An axle housing lies in vees at its ends on a welding table. Clamps press on it further in, and there it needs an adjustable support from below. Heights count from the table's top.

- Housing above: underside 130 mm wide, flat over its middle 90 mm, at 152 mm
- Two M16 × 40 hexagon screws, 30 mm either side of the middle, heads up (10 mm high), each with an 8 mm lock nut; they are run up to the housing by spanner
- Table: 20 mm plate; two M12 × 40 screws come up from below, 55 mm either side of the middle
- Load: 3.4 kN from the clamp, possibly all on one screw; the table also turns upside down
- Weld spatter
- Welding current, up to 250 A, returns from the housing to the table through the vees and through these screws and their support
- Two per table, 80 a year

The load is small, 3.4 kN or 22 MPa in one M16 screw, but the support must not give, or the clamp would bend the housing. I use a solid block of 80 mm S235 plate, flame cut with stock and then milled at its foot and in its notch. Both milled faces and the threads stay unpainted, because welding current passes through them.

The height follows from the screws. With heads touching at 152 mm, a seat at 126 mm leaves room for a 10 mm head, an 8 mm nut and 8 mm of adjustment, and still puts 24 mm of screw in the thread. The M16 threads are 32 mm deep, so the screws can also be run down.

That seat is the floor of a notch 124 mm wide, open at both ends for the spanner. The cheeks beside it rise to 148 mm, 4 mm below the housing. The block is 164 mm wide, and two M12 threads, 24 mm deep, take the 20 mm of screw that comes through the table.

The part in build123d (millimetres):

```python
"""Mid rest: y is the height over the table's top, x runs across the housing and z along it."""

import math
from build123d import *

PITCH = {3: 0.5, 4: 0.7, 5: 0.8, 6: 1, 8: 1.25, 10: 1.5, 12: 1.75, 16: 2, 20: 2.5}
TAP_DRILL = {3: 2.5, 4: 3.3, 5: 4.2, 6: 5, 8: 6.8, 10: 8.5, 12: 10.2, 16: 14}
MID_REST = (164, 148)
REST_T = 80
REST_BOLT_Y = 55
REST_NOTCH = (124, 126)
JACK_Y = 30
WAYS = {"+X": (1, 0, 0), "-X": (-1, 0, 0), "+Y": (0, 1, 0), "-Y": (0, -1, 0), "+Z": (0, 0, 1), "-Z": (0, 0, -1)}


def at(way, level, point=(0, 0)):
    """A place on a face that looks along way; point holds the two other coordinates in the order x, y, z."""
    origin = list(point)
    origin.insert("XYZ".index(way[1]), level)
    return Location(Plane(tuple(origin), x_dir=(0, 1, 0) if way[1] == "X" else (1, 0, 0), z_dir=WAYS[way]))


def on(way, level, points):
    return [at(way, level, point) for point in points]


def spun(outline):
    """The solid of an outline of (radius, z) about z."""
    return Solid.revolve(Face(Wire.make_polygon([(r, 0, z) for r, z in outline])), 360, Axis.Z)


def revolved(outline, places=(Location(),), mode=Mode.ADD):
    add([place * spun(outline) for place in places], mode=mode)


def tapped(places, m, depth):
    """A blind thread, with its tap drill two pitches deeper."""
    r, floor = TAP_DRILL[m] / 2, -depth - 2 * PITCH[m]
    revolved([(0, floor - r * math.tan(math.radians(20))), (r, floor), (r, -depth), (m / 2, -depth), (m / 2, 0), (0, 0)], places, Mode.SUBTRACT)


def rounded(points, radius=0):
    """The face of a polygon with rounded corners."""
    face = Face(Wire.make_polygon([(*point, 0) for point in points]))
    face = face if face.normal_at().Z > 0 else Face(Wire.make_polygon([(*point, 0) for point in points[::-1]]))
    return face.fillet_2d(radius, face.vertices()) if radius else face


def plate(points, thickness, radius=0, z=0, mode=Mode.ADD):
    extrude(Pos(0, 0, z) * rounded(points, radius), thickness, dir=(0, 0, 1), mode=mode)


def rest_block(side):
    """A rest's body from its half outline, with the threads in its foot."""
    plate(side + [(-x, y) for x, y in side[::-1]], REST_T, z=-REST_T / 2)
    tapped(on("-Y", side[0][1], [(-REST_BOLT_Y, 0), (REST_BOLT_Y, 0)]), 12, 24)


def mid_rest_side(stock=0):
    (width, height), (notch, floor) = MID_REST, REST_NOTCH
    return [(width / 2, -stock), (width / 2, height), (notch / 2 - stock, height), (notch / 2 - stock, floor + stock)]


with BuildPart() as part:
    rest_block(mid_rest_side())
    tapped(on("+Y", REST_NOTCH[1], [(-JACK_Y, 0), (JACK_Y, 0)]), 16, 32)

result = part.part
```
